Distances run from the output end.

- Carries a motor's rotor at up to 15,900 rpm: 0.06 N m running, 0.58 N m at stall.
- A pinion pushes sideways with 30 N, 2 mm from the end.
- Ball bearing, 5 mm bore, 7.4 to 11.4 mm; the shaft must slide in it.
- Pressed-on spacer, 4.95 mm bore, 11.4 to 13.4 mm.
- Steel core, 5.02 mm bore, 21.9 to 49.9 mm, with an insulator at each end: a 0.8 mm plate, and a sleeve of 5.04 mm bore that reaches 8.2 mm from the core. Only 2 mm of steel surrounds the bore, and 0.36 mWb must cross here.
- Phenolic commutator, 5.03 ±0.004 mm bore, 58.7 to 74.6 mm. Under 0.011 mm of bite it slips when hot; over 0.024 mm it cracks.
- Plastic slinger, 5 mm bore, 74.6 to 76.1 mm.
- Two loose steel shims, 5.06 mm bore, 76.1 to 76.5 mm. They pass a push on the shaft to the bush.
- Bronze bush, 5.02 mm bore, 76.8 to 80.8 mm. The housing ends at 82 mm.
- 500,000 a year.

The core leaves too little steel for its flux, so the shaft has to be magnetic. Stainless 420 is, and it hardens for the bush. The loads are small: 30 N × 7.4 mm bends it at 18 MPa, and stall twists it at 24 MPa.

It is cut from wire, with both ends rounded to 0.9 mm in the header and the middle knurled. After hardening, the journals are ground to 4.99 mm, which slides in the ball bearing and leaves 0.03 mm in the bush.

One knurl can't serve both core and commutator. From 21.1 to 50.7 mm it stands at 5.10 mm and bites 0.08 mm into the steel. From there to 76.1 mm its crests are ground down to 5.05 mm, which gives the phenolic 0.02 mm. This seat is held to 5.045 to 5.050 mm, so that the bite stays between 0.011 and 0.024 mm. The core goes on over the front journal, so it never touches the commutator's seat. The shaft is 82 mm long and ends flush with the housing.

The part in FreeCAD (millimetres):

```python
"""Shaft. The output tip is at z = 0, and the shaft runs toward -z. The knurl is drawn smooth over its crests.

SHAFT_TIP_Z, CORE_Z, HOOK_Z and HUB_Z are taken from the motor's mounting face, 10.4 behind the tip.
"""

import FreeCAD as App
import Part
from FreeCAD import Vector

SHAFT_D = 5
SHAFT_PLAY = 0.01  # the journal slides in the inner ring, so a push on the shaft goes to the shims and not to the bearing's seat
JOURNAL_D = SHAFT_D - SHAFT_PLAY
SHAFT_L = 82
SHAFT_TIP_Z = 10.4
SHAFT_END_R = 0.9
KNURL_D = 5.1  # over a straight knurl that bites into the core
KNURL_REAR_D = 5.05  # its crests are ground down under hub and slinger
KNURL_RAMP = 0.3
CORE_Z = -25.5  # its middle, a little behind the magnets' middle, so that they draw it onto the ball bearing
LAMINATIONS = 56  # the die gauges the strip and parts the pack at 28 +-0.25, whatever the count
LAMINATION_T = 0.5
CORE_L = LAMINATIONS * LAMINATION_T
INSULATOR_T = 0.8
BAR_L = 8.8
CLAW_ROOM = 2.6  # of resin at each end of the bars
HOOK_Z = -50.2  # leaves 1.9 between the hooks and the last coil
HUB_Z = -48.3
HUB_L = HUB_Z - HOOK_Z + BAR_L + 2 * CLAW_ROOM
SLINGER_L = 1.5
KNURL_FROM = HUB_Z - HUB_L - SLINGER_L - SHAFT_TIP_Z
KNURL_STEP = CORE_Z - CORE_L / 2 - INSULATOR_T - SHAFT_TIP_Z
KNURL_TO = CORE_Z + CORE_L / 2 + INSULATOR_T - SHAFT_TIP_Z

plain, knurl, rear = JOURNAL_D / 2, KNURL_D / 2, KNURL_REAR_D / 2
corners = [
    (0, 0), (plain, 0), (plain, KNURL_TO), (knurl, KNURL_TO - KNURL_RAMP), (knurl, KNURL_STEP + KNURL_RAMP),
    (rear, KNURL_STEP), (rear, KNURL_FROM + KNURL_RAMP), (plain, KNURL_FROM), (plain, -SHAFT_L), (0, -SHAFT_L), (0, 0)]
half_section = Part.Face(Part.makePolygon([Vector(r, 0, z) for r, z in corners]))
shaft = half_section.revolve(Vector(0, 0, 0), Vector(0, 0, 1), 360)

end_edges = [e for e in shaft.Edges if isinstance(e.Curve, Part.Circle)
             and min(abs(e.CenterOfMass.z), abs(e.CenterOfMass.z + SHAFT_L)) < 1e-4]
shaft = shaft.makeFillet(SHAFT_END_R, end_edges)

result = shaft
Part.show(result)
```
